Inside an underwater vehicle's dry pressure tube, bore 114, one carrier holds the electronics and slides out aft with the rear cap; 40 a year. Measure forward from the cap's inner face, and sideways and down from the tube's axis. The cap has two M3 threads, 45 to each side and 16 down. On top sit a converter (holes 50.8 x 106.7, centre at 210), two controllers (24 to each side, at 52 and 84), a fuse (100), power-board supports (31 to each side, at 115) and four heat shoes (37 to each side, at 163.5, 199.5, 220.5 and 256.5). Below hang a control board (37 to each side, at 64 and 139) and a computer (24 to each side, at 173 and 247). An earth screw sits 41 to one side, at 106. A camera connector faces forward at 276, 31 down, with screws 12.5 to each side. Wires run between both faces and to the cap. About 60 W must reach the shoes.

Everything hangs on one level plane through the tube's axis, so a flat sheet with folds does the job. I laser-cut it from 2 mm 5052 aluminium, which bends at a 2 mm radius and leads the heat sideways to the shoes, and leave it bare.

The sheet is 100 wide and 276 long. At the front a full-width foot folds down. Its lower edge follows a radius of 56.7, so it rests in the 114 mm bore with 0.3 to spare and guides the tray as it slides. The same foot carries the camera connector, with a 17 by 8 window for its wires.

At the back the middle is cut away for 40 mm, so that wires from both faces reach the cap. Two arms, 11 wide, remain, each with a tab folded down to take a cap screw. Two 20 by 6 slots near the edges pass wires between the faces. Supports and the earth nut are clinched into 4.2 mm holes; the units' screws pass 3.4 mm holes.

CAD program (CadQuery, mm):

```python
"""Tray. The origin lies on the tube's axis, 126 forward of the cap's inner face; y points aft and z up."""

import math

import cadquery as cq

CLEAR = {2: 2.4, 3: 3.4, 4: 4.5, 5: 5.5, 6: 6.6}  # ISO 273, medium
SIGNS = (1, -1)
LEFT = (-1, 0, 0)
FORE = (0, -1, 0)

NOSE = 215  # from the origin to the front face of the plate that holds the camera's dome
HULL_R = 214
BEZEL_T = 14
COLLAR_T = 10
COLLAR_PILOT = 3
DOME_Y = -NOSE + BEZEL_T - COLLAR_PILOT  # the centre of the camera's dome
TUBE_D = 120
TUBE_BORE = 114
TUBE_L = 340
SPIGOT_L = 20
TUBE_FRONT = DOME_Y + COLLAR_T
TUBE_REAR = TUBE_FRONT + TUBE_L
TRAY_T, TRAY_BEND, TRAY_HALF, TRAY_FRONT, TRAY_BACK = 2, 2, 50, -150, 86
TRAY_END = TUBE_REAR - SPIGOT_L
TRAY_ARM, TRAY_TAB, TRAY_FOOT_R = 11, 22, TUBE_BORE / 2 - 0.3
TRAY_SCREWS = [(s * 45, -16) for s in SIGNS]
TRAY_EARTH = (-41, 20)
TRAY_PASS = ([(s * 45, 0) for s in SIGNS], 20, 6)  # slots for wires between its two sides
DOCK_Z = -31
DOCK_SCREWS = [(s * 12.5, 0) for s in SIGNS]
DOCK_WINDOW = (17, 8)
STANDOFF_HOLE = 4.2
CONTROL_Y = 32
CONTROL_HOLES = [(sx * 37, y) for sx in SIGNS for y in (30, -45)]
COMPUTER_Y = -84
COMPUTER_HOLES = [(sx * 24, y) for sx in SIGNS for y in (37, -37)]
ESC_AT = [(s * 24, 58) for s in SIGNS]
ESC_HOLES = [(0, s * 16) for s in SIGNS]
CONVERTER_Y = -84
CONVERTER_HOLES = [(sx * 50.8 / 2, sy * 106.7 / 2) for sx in SIGNS for sy in SIGNS]  # its standard pattern, 2.0 x 4.2 inch
POWER_HOLES = [(s * 31, 95) for s in SIGNS]
FUSE_Y = 26
SHOE_L = 56
SHOE_SCREWS = [(37, s * 18) for s in SIGNS]
SHOE_Y = [CONVERTER_Y + s * (SHOE_L + 1) / 2 for s in SIGNS]
TRAY_STANDOFFS = [(x, CONTROL_Y + y) for x, y in CONTROL_HOLES] + [(x, COMPUTER_Y + y) for x, y in COMPUTER_HOLES]
BRICK_SCREWS, POWER_STANDOFFS = ([(x, CONVERTER_Y + y) for x, y in holes] for holes in (CONVERTER_HOLES, POWER_HOLES))
TRAY_UNIT_HOLES = [*[(cx + x, cy + y) for cx, cy in ESC_AT for x, y in ESC_HOLES], *BRICK_SCREWS,
                   *[(s * x, middle + y) for s in SIGNS for middle in SHOE_Y for x, y in SHOE_SCREWS], (0, FUSE_Y)]


def bend_section(workplane, thickness, radius, leg):
    """A right-angled bend and its leg. The sheet's underside comes from +x to the origin; the leg hangs down."""
    outer = radius + thickness
    c = math.sqrt(0.5)
    return (
        workplane.moveTo(0, 0)
        .threePointArc((-radius * c, radius * c - radius), (-radius, -radius))
        .lineTo(-radius, -leg)
        .lineTo(-outer, -leg)
        .lineTo(-outer, -radius)
        .threePointArc((-outer * c, outer * c - radius), (0, thickness))
        .close()
    )


def tray_plan():
    """The tray's flat part, between its bends."""
    bend = TRAY_T + TRAY_BEND
    back = (
        cq.Workplane("XY", origin=(0, TRAY_BACK, -TRAY_T))
        .box(2 * (TRAY_HALF - TRAY_ARM), TUBE_D, 2 * TRAY_T, centered=(True, False, False))
        .edges("|Z")
        .fillet(8)
    )
    return (
        cq.Workplane("XY", origin=(0, TRAY_FRONT + bend, -TRAY_T / 2))
        .box(2 * TRAY_HALF, TRAY_END - TRAY_FRONT - 2 * bend, TRAY_T, centered=(True, False, False))
        .cut(back)
        .faces(">Z")
        .workplane(origin=(0, 0, 0))
        .pushPoints(TRAY_PASS[0])
        .slot2D(*TRAY_PASS[1:], 90)
        .cutThruAll()
        .pushPoints([*TRAY_STANDOFFS, *POWER_STANDOFFS, TRAY_EARTH])
        .hole(STANDOFF_HOLE)
        .pushPoints(TRAY_UNIT_HOLES)
        .hole(CLEAR[3])
    )


def tray_front():
    """The front flange, on which the tray rests in the tube, and its bend."""
    sheet = cq.Workplane("YZ", origin=(0, TRAY_FRONT + bend, -TRAY_T / 2))
    dock = cq.Workplane("XZ", origin=(0, 0, DOCK_Z))
    return (
        bend_section(sheet, TRAY_T, TRAY_BEND, TRAY_FOOT_R)
        .extrude(TRAY_HALF, both=True)
        .intersect(cq.Workplane("XZ").circle(TRAY_FOOT_R).extrude(HULL_R))
        .cut(dock.slot2D(*DOCK_WINDOW).extrude(HULL_R))
        .cut(cq.Workplane("XZ", origin=(0, 0, DOCK_Z)).pushPoints(DOCK_SCREWS).circle(CLEAR[3] / 2).extrude(HULL_R))
    )


bend = TRAY_T + TRAY_BEND
tray = tray_plan().union(tray_front())
for x in (TRAY_HALF, TRAY_ARM - TRAY_HALF):
    side = cq.Workplane(cq.Plane((x, TRAY_END - bend, -TRAY_T / 2), FORE, LEFT))
    tray = tray.union(bend_section(side, TRAY_T, TRAY_BEND, TRAY_TAB - TRAY_T / 2).extrude(TRAY_ARM))
tray = tray.cut(
    cq.Workplane("XZ", origin=(0, TRAY_END, 0)).pushPoints(TRAY_SCREWS).circle(CLEAR[3] / 2).extrude(bend)
)

result = tray
```
